Behind each driven wheel of a rover a bracket hangs from a flat top plate and holds the rear of the wheel's drive. Design that bracket, measured from the axle.

- The top plate's underside is 55 mm above the axle. It is 10 mm thick, 108 mm wide, and can be drilled.
- The drive has a 76 mm pilot and six M5 threads on 96 mm, the first at 30 degrees from level. A cover fits on the other face with the same pilot and screws.
- A second bracket, 70 mm nearer the wheel, holds the drive's front.
- Load: 3 kN up or down, together with 95 N m about the axle.
- The drive must come out without disturbing the top plate.
- 16 a year, for dusty ground.

The bracket is a 10 mm plate of 6061-T6 standing square to the axle. The lower edge is a 54 mm radius round the axle, which leaves 3.25 mm outside the screw holes on the 96 mm circle. Above the axle the sides run up to the full 108 mm width under the top plate.

It hangs on two M5 screws into its top edge, 42 mm either side of the middle. Spacing them wide pays: 95 N m over 84 mm adds 1.1 kN to the 1.5 kN that each takes of the vertical load. The 2.6 kN is 183 MPa in an M5 screw, and the threads are 11.5 mm deep to hold it in aluminium.

The blank is cut by laser and milled all round. The 76 mm bore is finished to size, because it aligns drive and cover.

The part in build123d (millimetres):

```python
"""Yoke rear."""

import math
from build123d import *

def sin(angle):
    return math.sin(math.radians(angle))


def cos(angle):
    return math.cos(math.radians(angle))


PITCH = {3: 0.5, 4: 0.7, 5: 0.8, 6: 1, 8: 1.25}
CLEAR = {3: 3.4, 4: 4.5, 5: 5.5, 6: 6.6, 8: 9}
MOUNT_BORE = 76
COVER_PCD = 96
COVER_SCREWS = 6
CARRIER_T = 10
CARRIER_SCREW_W = 42
AXLE_DROP = 65
DOWN = (Align.CENTER, Align.CENTER, Align.MAX)
SIDES = (-1, 1)


def across(side):
    """Turns z to point along y: up for side 1, down for side -1."""
    return Rot(-90 * side, 0, 0)


def ring(pcd, count, z=0, start=0, turn=Location()):
    """Places on a bolt circle. The z of a place points out of its hole."""
    return [Rot(0, 0, start + 360 * k / count) * Pos(pcd / 2, 0, z) * turn for k in range(count)]


def drill(places, d, depth):
    with Locations(*places):
        Cylinder(d / 2, depth, align=DOWN, mode=Mode.SUBTRACT)


def tap_blind(places, m, depth):
    drill(places, m, depth)
    drill(places, m - PITCH[m], depth + 2 * PITCH[m])


def belt(*circles):
    """An outline drawn anticlockwise round circles (x, y, radius); a negative radius is a hollow, 0 a corner."""
    runs = []
    for (x0, y0, r0), (x1, y1, r1) in zip(circles, circles[1:] + circles[:1]):
        heading = math.degrees(math.atan2(y1 - y0, x1 - x0) - math.asin((r1 - r0) / math.hypot(x1 - x0, y1 - y0)))
        right = Vector(sin(heading), -cos(heading))
        runs.append((Vector(x0, y0) + right * r0, Vector(x1, y1) + right * r1))
    edges = []
    for k, (start, end) in enumerate(runs):
        before, arrives = runs[k - 1]
        if circles[k][2]:
            edges.append(Edge.make_tangent_arc(arrives, (arrives - before).normalized(), start))
        edges.append(Edge.make_line(start, end))
    return Face(Wire(edges))


def plate(outline, t, plane=Plane.XY, mode=Mode.ADD):
    extrude(plane * outline, t, dir=plane.z_dir, mode=mode)


def cover_holes(z):
    return ring(COVER_PCD, COVER_SCREWS, z, 30)


half = 54
bore = MOUNT_BORE
holes = cover_holes(CARRIER_T)

top = AXLE_DROP - CARRIER_T
with BuildPart() as part:
    plate(belt((0, 0, half), (half, top, 0), (-half, top, 0)), CARRIER_T)
    Hole(bore / 2)
    drill(holes, CLEAR[5], CARRIER_T)
    tap_blind([Pos(side * CARRIER_SCREW_W, top, CARRIER_T / 2) * across(1) for side in SIDES], 5, 11.5)

result = part.part
```
